We need a support for the free rear end of a plastic cover, about 1 kg, that closes over an upright motor on a robot. It must also take a hand leaning on the roof. Datum: the robot's first axis is Z, floor Z 0, X forward, Y left, mm.

It bolts to an iron face at Y 186 with two M6 threads at X −50 and −10, Z 345. The motor fills X ±65, Y 45 to 175, up to Z 560. The cover's end wall has its inside at Y 196, with a 19 mm inner corner radius under the roof. The cover's floor, near Z 425, is cut away round the motor as far as Y 192. The roof's underside lies at Z 660.7 at Y 52 and falls 1.5° toward the end wall. It is flat from X −74 to 15.5 and curves down beyond. Three M6 screws come down through it at X/Y −52/105, −8/152 and 6/64. Once the cover is on, nobody can reach beneath the roof. Dry, indoors; 2,000 a year.

The path is up one side of the motor and in over its top, which a single bent strip can follow. I cut it from 4 mm S235, 79 mm wide, and zinc-plate it.

The upright leg lies against the iron face, 11 mm outside the motor and 6 mm inside the cover's end wall. Where it passes the edge of the cover's floor, 2 mm are left. One square bend at the top would run into the cover's rounded corner, so I split the turn into two bends with a slanted piece between them. The top leg follows the roof's 1.5° slope, so the plastic lies flat on it and isn't bent by its screws.

As no spanner gets under the roof, the three holes there are sized for self-clinching M6 nuts, pressed in from below. The two foot holes are 6.6 mm, which leaves a little play to settle the stay against the cover.

The part in OpenSCAD (millimetres):

```openscad
// Cover stay.

$fn = 96;
eps = 0.1;

CLEARANCE_6 = 6.6;
CLINCH_6 = 8.7;  // self-clinching nut: shank
DRAFT = 1.5;
SEAM_Y = 40;
HOOD_WALL = 3;
HOOD_TOP = 664;
HOOD_SCREWS = [[-52, 105], [-8, 152], [6, 64]];
PEDESTAL_Y = 186;
HOOD_STAY_SCREWS = [[-50, 345], [-10, 345]];
BRACKET_THICK = 4;
BEND_STEPS = 24;

function hood_roof(y, under = 0) = HOOD_TOP - under - (y - SEAM_Y - 2) * tan(DRAFT);

function heading(a, b) = atan2(b[1] - a[1], b[0] - a[0]);
function left(h) = [-sin(h), cos(h)];

// One face of the sheet, at a depth from the path, with an arc at each bend.
function sheet_face(path, thick, depth) =
    let (
        last = len(path) - 1,
        ways = [for (k = [0:last - 1]) heading(path[k], path[k + 1])]
    )
    concat(
        [path[0] + depth * left(ways[0])],
        [for (k = [1:last - 1])
            let (
                a = ways[k - 1],
                b = ways[k],
                centre = path[k] + left((a + b) / 2) * 2 * thick / cos((b - a) / 2)
            )
            for (s = [0:BEND_STEPS])
                centre - (2 * thick - depth) * left(a + (b - a) * s / BEND_STEPS)],
        [path[last] + depth * left(ways[last - 1])]
    );

// Sheet bent along X. The path (y, z) is one of its faces, and the metal lies to the left of it; the inner radius is one thickness.
module folded(path, thick, low, high) {
    near = sheet_face(path, thick, 0);
    far = sheet_face(path, thick, thick);
    translate([low, 0, 0])
        rotate([90, 0, 90])
            linear_extrude(high - low)
                polygon(concat(near, [for (k = [len(far) - 1:-1:0]) far[k]]));
}

// A hole down through the sheet from its face at z = 0.
module pierce(d, thick) {
    translate([0, 0, -thick - eps])
        cylinder(d = d, h = thick + 2 * eps);
}

difference() {
    folded([
        [PEDESTAL_Y + BRACKET_THICK, 333],
        [PEDESTAL_Y + BRACKET_THICK, 625],
        [170, hood_roof(170, HOOD_WALL)],
        [52, hood_roof(52, HOOD_WALL)]
    ], BRACKET_THICK, -64, 15);

    for (p = HOOD_STAY_SCREWS)
        translate([p[0], PEDESTAL_Y + BRACKET_THICK, p[1]])
            rotate([-90, 0, 0])
                pierce(CLEARANCE_6, BRACKET_THICK);

    for (p = HOOD_SCREWS)
        translate([p[0], p[1], hood_roof(p[1])])
            rotate([-DRAFT, 0, 0])
                translate([0, 0, -HOOD_WALL])
                    pierce(CLINCH_6, BRACKET_THICK);
}
```
